A cover on an aircraft's left side carries the fuel pump. Its rear edge needs something to be screwed to, since the skin is only 1.8 mm thick.

Measured from the opening's rear lower corner, x forward and z up:

- The opening is 152 x 58; cover and skin are flush and follow a given curved surface.
- M3 screws stand at x 7, z 10 and z 48, square to the skin.
- A frame's face is at x -8. Lengthwise strips lie below z -6 and above z 64.
- Pump and cover weigh 0.2 kg; at 10 g that is 20 N on four screws, two of them here.
- The cover comes off for service many times.
- The pump's hose reaches to within 25 of the rear edge.
- 30 pieces a year.

The rail is a small curved block that has to fit the inside of the skin and hold threads that last. Sintered PA12 gives the curve without a tool and takes heat-set brass inserts, which stand repeated screwing better than threads in plastic.

It reaches from x -7 to 14. The 7 mm behind the opening's edge is bonded to the skin; the 14 mm ahead of it backs the cover. It is 69 high and stops 0.5 mm short of the strips above and below, and 1 mm short of the frame.

The thickness of about 5.5 mm follows from the 5 mm M3 inserts. Their 4 mm holes go right through, square to the skin, so a screw that is a little long does no harm. The bond of 7 x 69 mm carries about 10 N, so strength is no issue.

The part in CadQuery (millimetres):

```python
"""Rear bay rail, drawn where it sits in the aircraft: x forward, y to the left, z up. The opening's rear lower corner is at x 180, z 304."""

import math
import cadquery as cq

GLUE = 0.1  # bond line of filled epoxy; the thin skins are drawn onto their frames in a jig
STOUT_PLY = 6
POD_ROWS = [(75, 380, 274, 47), (150, 389, 260, 62), (230, 398, 247, 74), (310, 404, 236, 83), (440, 410, 222, 92), (600, 416, 209, 97), (760, 423, 201, 98),
            (900, 427, 197, 96), (1040, 420, 197, 89), (1140, 406, 201, 81), (1240, 384, 209, 69), (1330, 354, 220, 54), (1424, 312, 234, 33)]  # x, top, bottom, half width
FULLNESS, POD_DRAFT = 2.4, 2  # exponent of the sections; degrees
POD_WALL = 1.8
RAIL_T = 5.5
BAY_SCREWS = ((187, 325), (314, 352))
LONGERON_ZS = (292, 368)  # undersides of the lower and the upper lengthwise strips


def sin(degrees):
    return math.sin(math.radians(degrees))


def cos(degrees):
    return math.cos(math.radians(degrees))


def tan(degrees):
    return math.tan(math.radians(degrees))


def steps(a, b, count):
    return [a + (b - a) * k / count for k in range(count + 1)]


fair_curve = cq.Edge.makeSpline([cq.Vector(*r[1:]) for r in POD_ROWS], parameters=[r[0] for r in POD_ROWS])


def surface(x, a):
    top, bottom, half = fair_curve.positionAt(x, mode="parameter").toTuple()
    reach = (abs(cos(a)) ** FULLNESS + abs(sin(a)) ** FULLNESS) ** (-1 / FULLNESS)
    y = half * reach * sin(a)
    return cq.Vector(x, y, (top + bottom) / 2 + ((top - bottom) / 2 - y * tan(POD_DRAFT)) * reach * cos(a))


def hull_point(x, angle, inset):
    """A point of the left side, angle degrees down from the crown and inset under the surface."""
    p = surface(x, angle)
    along = surface(x + 0.5, angle) - surface(x - 0.5, angle)
    n = along.cross(surface(x, min(angle + 0.1, 180)) - surface(x, max(angle - 0.1, 0))).normalized()
    if angle in (0, 180):
        return cq.Vector(x, 0, p.z - inset / n.z)
    return p - cq.Vector(0, n.y, n.z) * (inset / (1 - n.x ** 2))


def hull_line(x, inset):
    spots = [hull_point(x, a, inset) for a in steps(0, 180, 18)]
    return cq.Edge.makeSpline(spots, parameters=list(range(19)))


def half_shell(x0, x1, outer, inner):
    """The left half of the layer between two insets."""
    wires = []
    for x in steps(x0, x1, max(3, math.ceil((x1 - x0) / 34))):
        a, b = hull_line(x, outer), hull_line(x, inner)
        wires.append(cq.Wire.assembleEdges([
            a,
            cq.Edge.makeLine(a.endPoint(), b.endPoint()),
            b,
            cq.Edge.makeLine(b.startPoint(), a.startPoint()),
        ]))
    return cq.Workplane(obj=cq.Solid.makeLoft(wires))


def on_skin(x, z):
    """A place on the left side's skin, with its z pointing out."""
    low, high = 0, 180
    for _ in range(30):
        a = (low + high) / 2
        if surface(x, a).z > z:
            low = a
        else:
            high = a
    a = low
    along = surface(x + 0.5, a) - surface(x - 0.5, a)
    return cq.Plane(surface(x, a), along, along.cross(surface(x, a + 0.1) - surface(x, a - 0.1)))


# It stands between the longerons.
screw_x = BAY_SCREWS[0][0]
x0, x1 = screw_x - 14, screw_x + 7
z0, z1 = LONGERON_ZS[0] + STOUT_PLY + 0.5, LONGERON_ZS[1] - 0.5
side_view = (
    cq.Workplane("XY")
    .box(x1 - x0, 120, z1 - z0, centered=False)
    .edges("|Y")
    .fillet(4)
    .translate((x0, 0, z0))
)

# A strip of that side view, bonded inside the left skin, with inserts for a cover's screws.
under = POD_WALL + GLUE
strip = half_shell(x0 - 8, x1 + 8, under - 0.05, under + RAIL_T).intersect(side_view)
for screw_z in BAY_SCREWS[1]:
    strip = strip.cut(cq.Workplane(on_skin(screw_x, screw_z)).circle(4 / 2).extrude(-10))

result = strip
```
